Users open a light steel drawer by this handle, many times a day, usually with less than 20 N but now and then with a 50 N tug. It stands on the drawer's flat front, which is the datum plane, over two 3.4 mm holes 64 mm apart. M3 x 6 screws come through them from behind and have 1.2 mm of sheet to pass. A paper label sits between the holes, in a holder embossed in the front, 55 mm wide and 1.5 mm proud, and must stay readable. Fingers need to get behind the handle, but it should stand out no more than 35 mm. It is used in dry rooms, touched by bare hands, and 120,000 are needed a year.

A bent wire hides the least of the label. I take 5 mm C10C wire, a soft cold-heading steel that bends and taps well, formed to a U with legs at 64 mm centres. It stands 24 mm out, which leaves 19 mm behind the bar, and 17.5 mm over the label holder, for fingers.

A 50 N tug at mid-span, with the legs' help ignored, gives 50 x 64 / 4 = 800 Nmm. Over a section modulus of 12.3 mm³ that is 65 MPa, so the wire could be thinner. The threads decide instead: an M3 hole leaves 1 mm of wall in a 5 mm leg.

The screws reach 4.8 mm into the legs, so these are tapped 6 mm deep and drilled 8 mm. The bends have a centreline radius of 7 mm, which leaves 14.5 mm of straight leg and keeps the threads clear of them. Both ends are drilled and tapped in one jig to hold the pitch. Chrome plating stands up to bare hands.

CAD program (CadQuery, mm):

```python
"""Pull. Its ends stand on y = 0."""

import cadquery as cq

M3 = 3
PULL_D, PULL_CENTRES, PULL_R = 5, 64, 7  # the furniture pitch of 64
PULL_OUT, PULL_TAP, PULL_DRILL, M3_CORE = 24, 6, 8, 2.5

x, y = PULL_CENTRES / 2, PULL_D / 2 - PULL_OUT
path = (
    cq.Workplane("XY")
    .moveTo(-x, 0)
    .lineTo(-x, y + PULL_R)
    .tangentArcPoint((-x + PULL_R, y), relative=False)
    .lineTo(x - PULL_R, y)
    .tangentArcPoint((x, y + PULL_R), relative=False)
    .lineTo(x, 0)
)
pull = cq.Workplane("XZ", origin=(-x, 0, 0)).circle(PULL_D / 2).sweep(path)

ends = cq.Workplane("XZ").rarray(PULL_CENTRES, 1, 2, 1)
pull = pull.cut(ends.circle(M3_CORE / 2).extrude(PULL_DRILL))
pull = pull.cut(ends.circle(M3 / 2).extrude(PULL_TAP))

result = pull
```
